A 36 kg walking robot needs a tread under each foot, for dry indoor floors. Lengths are from the ankle's axis. The foot's flat underside is 10 mm above the floor. It is an aluminium plate that ends 126 mm in front and 60 mm behind, and is 62 mm wide at the ball and 54 mm at the heel. Four studs, 7 mm across and 4.5 mm long, stand down from it on the centreline, 110, 70 and 30 mm in front and 50 mm behind. An M4 screw with a 2.2 mm head holds a 12 × 1 mm washer on each stud. The shoe's upper lands round the edge: it ends 141.8 mm in front and 69 mm behind, and is 78.6 mm wide at the ball and 66 mm at the heel. The whole weight may stand on the toe or one edge, where the ankle can give 50 N m forward at peak and hold 14 N m sideways. The yearly number is 3,000.

Grip and quiet steps call for rubber; I press the sole in EPDM, 10 mm thick.

The outline runs from 142 mm in front to 70 mm behind and is 80 mm wide at the ball, so it stands just proud of the upper. With a 2 mm chamfer below, the tread ends 140 mm in front and 38 mm to the side. The robot's 353 N cannot stand out there, for the rubber overhangs the foot's plate by 14 and 7 mm. At the toe it would bend a section 66 mm wide and 10 mm thick with 4.5 MPa, about the rubber's own modulus, and the rim would fold up. The weight stands near the plate's edge, 126 mm in front and 31 mm to the side, and asks 44.5 and 10.9 N m of the ankle, inside its limits. The balance control must take the plate's outline, not the tread's, for the foot's edges; at the heel that is only 27 mm to the side and 60 mm behind. A larger tread alone could not be used.

Each stud sits in a close hole and takes the sideways push. The rubber under a washer is 5 mm thick on a 4.5 mm stud, so the screw squeezes it by 0.5 mm and then stops on metal. The heads stay 2.3 mm above the floor.

Nine cross slots, 2 mm deep, form the tread. A shallow groove runs round the edge.

CAD program (CadQuery, mm):

```python
"""Sole. The origin lies on the ankle's roll axis, 35 above the floor; -y is forward."""

import cadquery as cq

SOLE_DROP = 35


def peg(x, y, z0, z1, d, d1):
    """A cone on the vertical through (x, y), from diameter d at z0 to d1 at z1."""
    up = cq.Vector(0, 0, 1 if z1 > z0 else -1)
    return cq.Workplane(obj=cq.Solid.makeCone(d / 2, d1 / 2, abs(z1 - z0), cq.Vector(x, y, z0), up))


def outline(points, z=0):
    """A pending wire at height z through corners (u, v) or (u, v, radius)."""
    face = cq.Face.makeFromWires(cq.Wire.makePolygon([cq.Vector(*p[:2], 0) for p in points], close=True))
    for p in points:
        if len(p) > 2:
            corner = min(face.Vertices(), key=lambda v: (v.X - p[0]) ** 2 + (v.Y - p[1]) ** 2)
            face = face.fillet2D(p[2], [corner])
    wire = face.outerWire().translate(cq.Vector(0, 0, z))
    return cq.Workplane("XY", origin=(0, 0, z)).newObject([wire]).toPending()


def both_sides(half):
    """Corners of an outline that is symmetric about u = 0."""
    return [*half, *((-p[0], *p[1:]) for p in half[::-1] if p[0])]


SOLE = 10
INSOLE = SOLE - SOLE_DROP
SOLE_STUD, SOLE_WASHER, SOLE_NIP = (7, 4.5), (12, 4.3, 1), 0.5
SOLE_SCREWS = [(0, y) for y in (-110, -70, -30, 50)]
SOLE_OUTLINE = both_sides([(40, -142, 38), (40, -80, 90), (34, -35, 90), (34, 70, 31)])
TREAD = range(-110, 51, 20)
WELT = (5, 1.2, 0.4)  # the groove round the sole: height, width, depth

sole = outline(SOLE_OUTLINE, -SOLE_DROP).extrude(SOLE).faces("<Z").edges().chamfer(2)

tread = (
    cq.Workplane("XY", origin=(0, 0, -SOLE_DROP))
    .pushPoints([(0, y) for y in TREAD])
    .slot2D(48, 5)
    .extrude(2)
)
sole = sole.cut(tread)

welt_z = WELT[0] - SOLE_DROP
welt = (
    cq.Workplane("XY", origin=(0, 0, welt_z))
    .rect(100, 300)
    .extrude(WELT[1])
    .cut(outline(SOLE_OUTLINE, welt_z).offset2D(-WELT[2]).extrude(WELT[1]))
)
sole = sole.cut(welt)

stud_z = INSOLE - SOLE_STUD[1]
seat_z = stud_z - SOLE_NIP
for x, y in SOLE_SCREWS:
    sole = sole.cut(peg(x, y, seat_z, stud_z - SOLE, SOLE_WASHER[0] + 0.6, SOLE_WASHER[0] + 1.6))
    sole = sole.cut(peg(x, y, seat_z, INSOLE, SOLE_STUD[0] + 0.4, SOLE_STUD[0] + 0.1))

result = sole
```
